This is the fixed wing of a 470 g aircraft that hovers upright on one propeller and also flies level at 10 m/s or less. Heights z are from the tail, x from the centre. Two elevons, 124 mm in chord, hinge at z 125.2 and reach x ±345, with 1.5 mm left free ahead of the hinge line. A 3 mm keel crosses at x 0 and enters from the rear up to z 250. A bearer 72 mm long, 10 mm thick and 8 mm high lies across the nose with its front at z 471.4; it pulls forward with 7 N, and its 42 mm wide motor mount needs open space ahead. Two servos, 22.8 mm long, are tied down at x ±23.5, z 391.6 with 2.5 x 1 mm ties; their arms swing 35° each way through the wing at x ±40.5, z 386. On the face opposite the servos, a carbon tube of 5 mm diameter and 500 mm length is bonded across the wing at z 315 and takes most of its bending. One wing is needed a year, for use in damp air.

Low speed asks for area and the hover asks for little mass, so I use 3 mm twin-wall polypropylene at 500 g/m², about 100 g for this piece. The sheet must be corona treated: epoxy hardly grips untreated polypropylene, and the carbon tube would peel off. One wing pays for no mould; the outline is routed from flat sheet.

The elevons fix the span at 690 mm. Ahead of them the edge becomes a semicircle of 345 mm radius. With the elevons that makes 0.29 m², enough for about 7 m/s at a lift coefficient of 0.5. The flutes run spanwise, the way the wing bends.

A 51 mm notch clears the motor mount. Behind it, the bearer's slot runs on under the sheet, so 10.5 mm of each bearer end pushes against plastic when the propeller pulls. The keel's slot is 3.3 mm wide, because the sheet's thickness strays by 0.15 mm. Slots of 22 x 3 mm pass the swinging arms, and pairs of 2.2 mm slits, 23.8 mm apart, take the ties.

The part in build123d (millimetres):

```python
"""Wing, lying flat: x runs along the span from the centre, and y is the brief's height z from the tail."""

from functools import cache
from build123d import *

SHEET = 3
FACE = SHEET / 2
FLUTE = 3.25
SKIN, WEB = 0.2, 0.2
SLOT_PLAY = 0.3  # the sheet's thickness strays by 0.15
LAP_SLOT = SHEET + SLOT_PLAY
LAP_Z = 250  # where the half-lap slots of wing and keel meet
SLIT = 2.2
CORNER = 1.1
ELEVON_FLUTES = 38
NOSE_FLUTES = 145
ELEVON_CHORD = ELEVON_FLUTES * FLUTE + WEB
HINGE_GAP = FLUTE - WEB
ELEVON_Z = ELEVON_CHORD + HINGE_GAP / 2
SPAN, CHORD = 690, 500
TIP = SPAN / 2
NOTCH_WIDTH = 51
NOSE_Z = NOSE_FLUTES * FLUTE + WEB
BEARER_LENGTH = 72
BEARER_DEPTH = 8
SERVO_LENGTH = 22.8
SERVO_WIDTH = 11.6
SERVO_HEIGHT = 20
SERVO_MID = (SERVO_WIDTH - SERVO_LENGTH) / 2
ARM_Z = 27
SERVO_X, SERVO_Z = 13.5, 386
LINE_X = SERVO_X + ARM_Z
ARM_SLOT = (22, 3)
TIE_T = 1
TIE_SLOT = 5
TIE_PITCH = SERVO_LENGTH + TIE_T
SERVO_SEATS = [(side * (SERVO_X + SERVO_HEIGHT / 2), SERVO_Z - SERVO_MID) for side in (1, -1)]


def flute_numbers(outline):
    """The flutes that cross an outline, counted from the elevons' trailing edge at y 0."""
    box = outline.bounding_box()
    return range(int(box.min.Y / FLUTE + 0.01), int((box.max.Y - WEB) / FLUTE + 0.99))


@cache
def wing_outline():
    aft = ELEVON_Z + HINGE_GAP / 2
    with BuildSketch() as outline:
        with BuildLine():
            Polyline((-TIP, CHORD - TIP), (-TIP, aft), (TIP, aft), (TIP, CHORD - TIP))
            ThreePointArc((TIP, CHORD - TIP), (0, CHORD), (-TIP, CHORD - TIP))
        make_face()
        with Locations((0, CHORD)):
            Rectangle(NOTCH_WIDTH, 2 * (CHORD - NOSE_Z), mode=Mode.SUBTRACT)
        with Locations((0, NOSE_Z - BEARER_DEPTH / 2)):
            RectangleRounded(BEARER_LENGTH + 2 * CORNER, BEARER_DEPTH + SLOT_PLAY, CORNER, mode=Mode.SUBTRACT)
        with Locations((0, 0)):
            SlotCenterToCenter(2 * LAP_Z, LAP_SLOT, rotation=90, mode=Mode.SUBTRACT)
        with Locations((LINE_X, SERVO_Z), (-LINE_X, SERVO_Z)):
            SlotOverall(*ARM_SLOT, rotation=90, mode=Mode.SUBTRACT)
        with Locations(SERVO_SEATS), GridLocations(0, TIE_PITCH, 1, 2):
            SlotOverall(TIE_SLOT, SLIT, mode=Mode.SUBTRACT)
    return outline.sketch


outline = wing_outline()

with BuildPart() as sheet:
    extrude(outline, amount=FACE, both=True)
    with BuildSketch(Plane.YZ):
        with Locations([((k + 0.5) * FLUTE + WEB / 2, 0) for k in flute_numbers(outline)]):
            Rectangle(FLUTE - WEB, SHEET - 2 * SKIN)
    extrude(amount=SPAN, both=True, mode=Mode.SUBTRACT)

result = sheet.part
```
